Needed: the port front wing panel of a 4.5 kg drone, 100 a year, whose other three panels may share its section. It continues a root fitting that ends 60 mm from the fold axis in a section of 90 mm chord, 12.5 % thick with 2 % camber, and must reach 457 mm from that axis, along an 8 mm carbon tube at quarter chord; a 4 mm dowel 31.5 mm behind the tube sets its angle. The wing is swept back 11° and its tip lies parallel to the flight direction, a gust lifts it with 24 N at 260 mm from the fold axis, and moulds for each panel would break the price.

With one section shared by four panels, a single extrusion die replaces four moulds, so I take a profile in glass-filled nylon and saw it to length. The root is cut square and the tip at 11°.

The gust puts 24 N × 200 mm = 4.8 N m on the root end. The carbon tube, with a steel joiner in its root, can carry all that bending, so the nylon only has to hold the shape and pass the lift inward. Skins are 1 mm, with three hollow cells between webs.

The tube's hole is 8.2 mm, which leaves 0.1 mm all round for adhesive and about 1.6 mm of nylon above and below, at nearly the thickest part of the section. A second hole, 4.2 mm, takes the dowel. Both run the whole length, since the die makes them anyway. The trailing edge is 0.9 mm thick rather than sharp.

The model, in CadQuery:

```python
"""Port front panel."""

from math import cos, pi, radians, sin, sqrt
import cadquery as cq

PORT = 1
CHORD, THICKNESS, CAMBER, CREST, TRAILING_T, SKIN = 90, 0.125, 0.02, 0.4, 0.9, 1
SPAR_AT, DOWEL_AT, CELLS = 0.25, 0.6, [(0.035, 0.19), (0.31, 0.56), (0.64, 0.88)]
SPAR_D = 8
DOWEL_D = 4
GLUE_GAP = 0.1
DOWEL_Y = (DOWEL_AT - SPAR_AT) * CHORD
SWEEP = 11
FRONT_CUFF = 60
FRONT_TIP = 457


def camber(s):
    return CHORD * CAMBER * (s * (2 * CREST - s) / CREST ** 2 if s < CREST else (1 - s) * (1 + s - 2 * CREST) / (1 - CREST) ** 2)


def skin(s, side, inset=0.0):
    """A point of the upper (1) or lower (-1) skin at the share s of the chord, from the spar's centre: a NACA four-digit section."""
    def point(u):
        half = 5 * THICKNESS * CHORD * (0.2969 * sqrt(u) - 0.126 * u - 0.3516 * u ** 2 + 0.2843 * u ** 3 - 0.1036 * u ** 4) + TRAILING_T / 2 * u
        return cq.Vector((u - SPAR_AT) * CHORD, camber(u) - camber(SPAR_AT) + side * half)
    way = (point(s + 0.001) - point(s)).normalized()
    return point(s) + cq.Vector(way.y, -way.x) * (side * inset)


def aerofoil(sketch):
    shares = [(1 - cos(pi * k / 20)) / 2 for k in range(21)]
    points = [skin(s, 1) for s in shares[:0:-1]] + [skin(s, -1) for s in shares]
    return sketch.spline(points).close()


def cells(sketch, chosen, gap=0.0):
    """The hollows between the skins and webs; a gap makes them smaller all round."""
    for s0, s1 in chosen:
        shares = [s0 + gap / CHORD + (s1 - s0 - 2 * gap / CHORD) * k / 5 for k in range(6)]
        upper = [skin(s, 1, SKIN + gap) for s in shares[::-1]]
        lower = [skin(s, -1, SKIN + gap) for s in shares]
        sketch = (
            sketch.spline(upper)
            .lineTo(lower[0].x, lower[0].y)
            .spline(lower[1:], includeCurrent=True)
            .close()
        )
    return sketch


DOWEL_PLACE = (DOWEL_Y, camber(DOWEL_AT) - camber(SPAR_AT))


def wing_section(plane):
    return (
        cells(aerofoil(cq.Workplane(plane)), CELLS)
        .moveTo(0, 0)
        .circle(SPAR_D / 2 + GLUE_GAP)
        .moveTo(*DOWEL_PLACE)
        .circle(DOWEL_D / 2 + GLUE_GAP)
    )


side = PORT

panel = wing_section(cq.Plane.named("YZ", origin=(side * FRONT_CUFF, 0, 0))).extrude(side * FRONT_TIP)

# everything beyond the swept tip
tip_plane = cq.Plane(
    origin=(side * FRONT_TIP, 0, 0),
    xDir=(0, 0, 1),
    normal=(side * cos(radians(SWEEP)), -sin(radians(SWEEP)), 0),
)
beyond_tip = cq.Workplane(tip_plane).rect(4 * CHORD, 4 * CHORD).extrude(2 * CHORD)

result = panel.cut(beyond_tip)
```
